A servo under the drone's belly works two jaws that hold the parcel box. This part turns its motion into theirs. Datum is the servo's axis, with x to the aircraft's left and y aft; angles run from x, counter-clockwise from above.

The output is a 25-tooth spline, 5.9 mm across and 3.8 mm long; it gives 1 N m, 2 N m at peak, and swings 120°. A link runs to each jaw's pin, 124 mm to left and right when shut, from the far side of the servo's axis. Each jaw must move outward by at least 12 mm. The links turn on shoulder screws with 4 mm of M3 thread. Shut, the jaws must stay put without power.

A fixed 6 mm post at (−19.1, −2.9) mm serves as the stop when shut. Two inductive switches, 6 mm across, look down at a 23 mm radius, at 210° for shut and 330° for open, 1.5 mm above the part's top. They must see it only in those positions. 400 a year, outdoors.

To hold without power, the crank goes past dead centre and rests on the stop. Its two pin holes lie opposite each other at a 10 mm radius, at 176° and 356° when shut. That is 4° past the line of the jaws, so an outward push on a jaw presses the crank harder against the post. Over 120° each jaw moves about 14 mm, more than the 12 mm asked.

The part is flat, so it is laser-cut from 4 mm 6061, and then the spline is broached and the pin holes tapped. The thickness matches the screws' thread and stands 0.2 mm proud of the spline, so that a centre screw can clamp it. A disc of 14.5 mm radius leaves 3 mm of metal outside the threads.

One arm, 8 mm wide and 26 mm long, does two jobs. Its side meets the stop, and its end covers a switch in either end position. At its full width the end would reach the shut switch too early: half of 8 mm at a 23 mm radius is 10°, so the switch would be half covered 6° short of dead centre and could report jaws that aren't locked. So the arm is 3 mm narrower on the stop's side, beyond a 20 mm radius. The switch is then half covered only 2.5° before the stop, past dead centre, and its height is set so that it trips there; at the stop 70% of its face is covered. The open switch, set likewise to trip when half covered, does so 10° before the end of the swing, but each jaw has by then moved 12.4 mm, more than the 12 mm asked, so the arm's other edge needs no cut. At the end of the swing 70% of this switch's face is covered too, and it is half covered again 2.5° beyond. At peak torque the stop pushes with 2,000 / 18 = 111 N, which bends the arm very little so close to the disc.

CAD program (build123d, mm):

```python
"""Latch crank."""

import math
from build123d import *

M3 = 3
CRANK_R = 10
CRANK_T = 4
CRANK_SHUT = 176
FLAG_ANGLE = 210
FLAG_L = 26
FLAG_W = 8
FLAG_CUT, FLAG_CUT_R = 3, 20  # off the stop's side, from this radius out: the shut switch trips only past dead centre
SPLINE_D, SPLINE_ROOT, SPLINE_TEETH = 5.9, 5.4, 25  # 25-tooth servo spline


def polar(r, degrees):
    return r * math.cos(math.radians(degrees)), r * math.sin(math.radians(degrees))


CRANK_PINS = [polar(CRANK_R, CRANK_SHUT + 180 * k) for k in range(2)]


def spline(less=0.0):
    return [polar((SPLINE_ROOT if k % 2 else SPLINE_D) / 2 - less, 180 * k / SPLINE_TEETH) for k in range(2 * SPLINE_TEETH)]


with BuildPart() as crank:
    with BuildSketch() as shape:
        Circle(CRANK_R + 4.5)
        with Locations(polar(FLAG_L / 2, FLAG_ANGLE)):
            RectangleRounded(FLAG_L, FLAG_W, 2, rotation=FLAG_ANGLE)
        with Locations(Rot(0, 0, FLAG_ANGLE) * Pos(FLAG_CUT_R, FLAG_CUT - FLAG_W / 2)):
            Rectangle(FLAG_W, FLAG_W, align=(Align.MIN, Align.MAX), mode=Mode.SUBTRACT)
        Polygon(*spline(), align=None, mode=Mode.SUBTRACT)
    extrude(amount=CRANK_T)
    with Locations(*CRANK_PINS):
        Hole(M3 / 2)

result = crank.part
```
